A drone's V-tail pulls off its boom for packing, and this part joins both tail panels to the boom inside a foam hub. With the boom's axis as datum, in a plane 13 mm ahead of the boom's end, the boom is 22 mm ±0.1 and holds a plug with a conical seat on top, for the cone point of an M4 thumb screw from above; each panel brings a 7 mm metal ferrule whose axis starts 4 mm below the datum and rises outward at 38.5°, its inner end 18 mm along, with a groove 5.4 mm across and 3.2 mm wide at 23 mm. The hub is 78 mm wide, from 26 mm below to 30 mm above the axis, and its panel faces lie 40 mm along those slanted axes; air loads each panel with 6 N, 170 mm out, and 500 a year are needed, for frequent rigging.

Threads that are used at every rigging, and two slanted seats that set the tail's angle, call for metal. The yoke is milled from 6061-T6: outline and bore in one set-up, and the slanted holes in a jig. It is 16 mm thick.

The bore is 22.2 mm, so that even the largest boom slides in. The thumb screw takes up the slack: its cone presses the boom against the bore's wall. It runs in 6.9 mm of M4 thread.

Each seat is 7.05 mm across and 18.5 mm long. A panel's load makes about 6 × 143 = 0.86 N m at its middle, a couple of some 70 N in the seat, which is light for aluminium. The seat stops 3.9 mm short of the boom's bore, the same wall as the ring has below.

The arms are thicker below the seat than above it. That gives 4.5 mm of thread to an M3 set screw, which stands in the ferrule's groove. Mouths are chamfered by 0.4 mm.

CAD program (OpenSCAD, mm):

```openscad
// Tail yoke. Joins both tail panels' rods to the boom.
//
// Drawn in the aircraft's frame, with y aft and z up: the boom's axis is at x = 0, z = 202, and the plane 13 mm ahead of its end is y = 777, the yoke's middle.

$fn = 96;
eps = 0.01;

SIDES = [1, -1];  // port, starboard
TUBE_PLAY = 0.2;
LEAD_IN = 0.4;
BOOM_Z = 202;
BOOM_D = 22;
CLAMP_PLAY = 0.05;
TAIL_Z = 198;
TAIL_ANGLE = 38.5;
FERRULE = [7, 18];  // diameter, from
YOKE_T = 16;
YOKE_D = 30;
YOKE_ARM = [-8, 6];  // an arm's lower and upper face
YOKE_REACH = 36;
YOKE_SET = 23;
YOKE_TOP = 220;
TAIL_SCREW = 4;

y = 777;
d = FERRULE[0];
start = FERRULE[1];
lower = YOKE_ARM[0];
upper = YOKE_ARM[1];

module tail_frame(side) {
    translate([0, 0, TAIL_Z]) rotate([0, -side * TAIL_ANGLE, 0]) children();
}

// A point of the port tail frame, as the aircraft's x and z.
function at(x, z) = [
    x * cos(TAIL_ANGLE) - z * sin(TAIL_ANGLE),
    TAIL_Z + x * sin(TAIL_ANGLE) + z * cos(TAIL_ANGLE)
];

// A polygon with its corners rounded, inner ones too.
module shape(points, radius) {
    offset(r = -radius) offset(delta = radius)
        offset(r = radius) offset(delta = -radius)
            polygon(points);
}

// A round cutter up to a face at z = length, with a lead-in there.
module bore(d, length) {
    rotate_extrude()
        polygon([
            [0, 0],
            [d / 2, 0],
            [d / 2, length - LEAD_IN],
            [d / 2 + LEAD_IN + eps, length + eps],
            [0, length + eps]
        ]);
}

arm = [at(14.4, lower), at(YOKE_REACH, lower), at(YOKE_REACH, upper)];
half = concat(
    [[7, BOOM_Z - YOKE_D / 2], [YOKE_D / 2, BOOM_Z - 7]],
    arm,
    [[arm[2].x - (arm[2].y - YOKE_TOP) / tan(TAIL_ANGLE), YOKE_TOP]]
);
other_half = [for (i = [len(half) - 1 : -1 : 0]) [-half[i].x, half[i].y]];

module yoke() {
    boom_r = (BOOM_D + TUBE_PLAY) / 2;

    difference() {
        translate([0, y, 0]) rotate([90, 0, 0])
            linear_extrude(height = YOKE_T, center = true)
                difference() {
                    shape(concat(half, other_half), 3.2);
                    translate([0, BOOM_Z]) circle(r = boom_r);
                }

        // the boom's lead-ins
        for (side = SIDES)
            translate([0, y, BOOM_Z]) rotate([side * 90, 0, 0])
                translate([0, 0, YOKE_T / 2 - LEAD_IN - eps])
                    cylinder(h = LEAD_IN + 2 * eps, r1 = boom_r - eps, r2 = boom_r + LEAD_IN + eps);

        translate([0, y, BOOM_Z])
            cylinder(h = YOKE_TOP - BOOM_Z + eps, d = TAIL_SCREW);  // M4

        for (side = SIDES)
            tail_frame(side) {
                translate([side * (start - 0.5), y, 0]) rotate([0, side * 90, 0])
                    bore(d + CLAMP_PLAY, YOKE_REACH - start + 0.5);
                translate([side * YOKE_SET, y, lower - eps])
                    cylinder(h = -lower + eps, d = 3);  // M3
            }
    }
}

yoke();
```
